Behind each window of a sensor housing sits a camera module. The part wanted here closes the window round the module's optics and protects them. The seal must be IP67; a bed of silicone is allowed.

Datum: the window's centre on the inner wall face, with z outward.
- Wall 8 mm thick, window 90 x 76 mm. Inside, flat wall reaches 57 mm to each side, 42 mm up and 48 mm down.
- M3 screws come through the wall at x = ±49.5, y = 0, and end in the module's plate, which is 108 x 56 mm.
- From that plate a lamp block of 79.6 x 21.6 mm at (0, -12) and a camera of 29.6 x 21.6 mm at (-6, 15) stand 9 mm forward. Their corners have a radius of 3.5 mm. On the front of the lamp block stand three lenses, 19 mm across and 3 mm high, and on the camera a pane 2 mm thick.

Nothing may project outside the wall. Four a vehicle, 160 a year.

The part is clamped between wall and module, so it needs a flange that is larger than the window and a raised face that fills the middle of it. I mill both from 6061 plate.

The flange is 108 x 82 x 8 mm. It overlaps the window by 9 mm at the sides, where the screws pass, and by 3 mm above and below, and it stays on the flat of the wall. The face is 86 x 56 mm and stands 7 mm high, so it ends 1 mm inside the outer surface.

Two openings of 80 x 22 and 30 x 22 mm give the optics 0.2 mm of play all round. The whole part is 15 mm thick and the two blocks are 9 mm long, so they end 6 mm back from the face. The lenses take up 3 mm of that and the pane 2 mm, so the lenses sit 3 mm back and the pane 4 mm, and the rims take the scrape of branches. With a flange of 5 mm the lenses would end flush with the face and the pane 1 mm behind it, and branches could scrape both. The 8 mm flange sets the module 3 mm deeper in the housing and needs M3 x 20 screws: wall and flange take 16 mm of their length, which leaves 4 mm for the module's plate. M3 x 16 screws would only just reach that plate. The rims round the openings are at least 3 mm wide. All corners have a radius of 3.5 mm, which a 6 mm cutter can follow.

For IP67 the flange is bedded in silicone on both sides: on the wall round the window, and on the module's plate round both openings, because water gets through the play round the optics. Above the camera's opening the plate overlaps the flange by only 2 mm, so the silicone there must have no gap. The screws go in with thread locker, which seals their threads.

The model, in FreeCAD:

```python
"""Camera bezel. Its flange seals on the inside of the wall at z = 0, and its face stands in the window."""

import FreeCAD as App
import Part
from FreeCAD import Vector

CLEAR = {3: 3.4, 4: 4.5, 5: 5.5, 6: 6.6, 8: 9, 10: 11, 12: 13}
BEZEL, BEZEL_FACE, BEZEL_RISE, BEZEL_SCREW_X = (108, 82, 8), (86, 56, 7), 2, 49.5
LED_SLOT = (80, 22)
LED_Y = -12
EYE, EYE_AT, BEZEL_R = (30, 22), (-6, 15), 3.5
BEZEL_HOLES = [(-BEZEL_SCREW_X, 0), (BEZEL_SCREW_X, 0)]


def rounded_box(size, place, z, height):
    """A box centred on place in x and y, from z up, with its upright edges rounded."""
    corner = Vector(place[0] - size[0] / 2, place[1] - size[1] / 2, z)
    box = Part.makeBox(size[0], size[1], height, corner)
    return box.makeFillet(BEZEL_R, [e for e in box.Edges if e.BoundBox.ZLength > height / 2])


flange = rounded_box(BEZEL[:2], (0, 0), -BEZEL[2], BEZEL[2])
face = rounded_box(BEZEL_FACE[:2], (0, BEZEL_RISE), 0, BEZEL_FACE[2])
bezel = flange.fuse(face).removeSplitter()

depth = BEZEL[2] + BEZEL_FACE[2]
for size, place in ((LED_SLOT, (0, LED_Y)), (EYE, EYE_AT)):
    bezel = bezel.cut(rounded_box(size, place, -depth, 2 * depth))
for x, y in BEZEL_HOLES:
    bezel = bezel.cut(Part.makeCylinder(CLEAR[3] / 2, 2 * depth, Vector(x, y, -depth)))

result = bezel.removeSplitter()
Part.show(result)
```
